The slip torque of a robot joint's brake is set by squeezing a wave spring along the motor shaft, and fitters must be able to reset it as the brake wears, without taking anything off the shaft. The shaft has an M25 x 1 thread with a flat along one side; the spring, 25.6 to 36 mm across, pushes with 135 to 930 N depending on the joint; a magnetic ring 29 mm across is bonded to the shaft 5 mm above the spring's loaded end, and a fixed plate surrounds the place with a 39 mm hole. All six joints of each robot use the same part, which makes 30,000 a year.

Resetting calls for a fine thread and a grip that stays in reach under the magnetic ring. The part is a plain round nut on the M25 x 1 thread, so a quarter turn moves the spring by 0.25 mm.

It is 36 mm across. That covers the spring's full width and leaves 1.5 mm to the fixed plate. There is no room for a spanner round the outside, so two 2 mm holes in the face take a pin spanner. They lie on a 32 mm circle: their inner edges are at 15 mm radius, 0.5 mm outside the magnetic ring, and 1 mm of metal remains toward the rim.

At 4 mm high it has four turns of thread, ample for 930 N, and leaves 1 mm below the ring. Removable thread glue locks it.

At this number, machining time counts. Free-cutting steel is turned from tube, threaded and drilled with short cycles.

CAD program (OpenSCAD, mm):

```openscad
// Brake nut.

$fn = 96;

BRAKE_SEAT = 25;
BRAKE_DISC = 36;
NUT = 4;
NUT_PINS = 32;
CHAMFER = 0.3;
eps = 0.01;

// The half section, as (r, z) corners.
module brake_nut_outline() {
    polygon([
        [BRAKE_SEAT / 2, NUT],
        [BRAKE_DISC / 2 - CHAMFER, NUT],
        [BRAKE_DISC / 2, NUT - CHAMFER],
        [BRAKE_DISC / 2, 0],
        [BRAKE_SEAT / 2, 0]
    ]);
}

// M25 x 1, set to the slip torque with a pin spanner and locked with removable thread glue
module brake_nut() {
    difference() {
        rotate_extrude() brake_nut_outline();
        for (angle = [0, 180])
            rotate([0, 0, angle])
                translate([NUT_PINS / 2, 0, -eps])
                    cylinder(d = 2, h = NUT + 2 * eps);
    }
}

brake_nut();
```
